- Quietens the exhaust of an air valve block, and of a vacuum ejector, inside a label applicator's housing.
- Screws into a G1/8 port with at least 5 mm of thread. Datum: the port's face.
- The tighter place has a sheet wall 8 mm from the port's axis and 33 mm of free length ahead.
- The exhaust arrives through a 5 mm drilling in the valve block.
- Must pass air freely but hold back noise; dry hall with paper dust.
- Fitted with an open spanner, before the valve block and the ejector go into the housing.
- 400 a year, two in each applicator.

The wall must let air through everywhere, so I choose a cup of sintered bronze: the pores do the silencing and the metal carries the thread. It is a common stock item, which suits 400 a year.

The 6 mm bore has 28 mm² of area, against 20 mm² for the 5 mm drilling, so the thread doesn't throttle the exhaust. It runs to 3 mm from the closed end and leaves a 2 mm porous wall in the 10 mm body.

The thread is 4 mm long and can't bottom in a 5 mm port. The hexagon is 12 mm across flats, 13.9 mm across corners, so it stands 1 mm clear of the wall at whatever angle it comes tight. A spanner has no room to swing there, but the silencer is already tight when the ejector goes in. A 14 mm hexagon would reach 8.1 mm from the axis and touch.

The body ends 18 mm from the port, well within the free length, with its rim rounded by 2 mm.

The model, in CadQuery:

```python
"""Silencer."""

import math

import cadquery as cq

G18 = 9.73

result = (
    cq.Workplane("XY")
    .polygon(6, 12 / math.cos(math.radians(30)))
    .extrude(4)
    .faces(">Z")
    .workplane()
    .circle(10 / 2)
    .extrude(14)
    .faces(">Z")
    .edges()
    .fillet(2)
    .faces("<Z")
    .workplane()
    .circle(G18 / 2)
    .extrude(4)
    .faces("<Z")
    .workplane()
    .hole(6, 19)
)
```
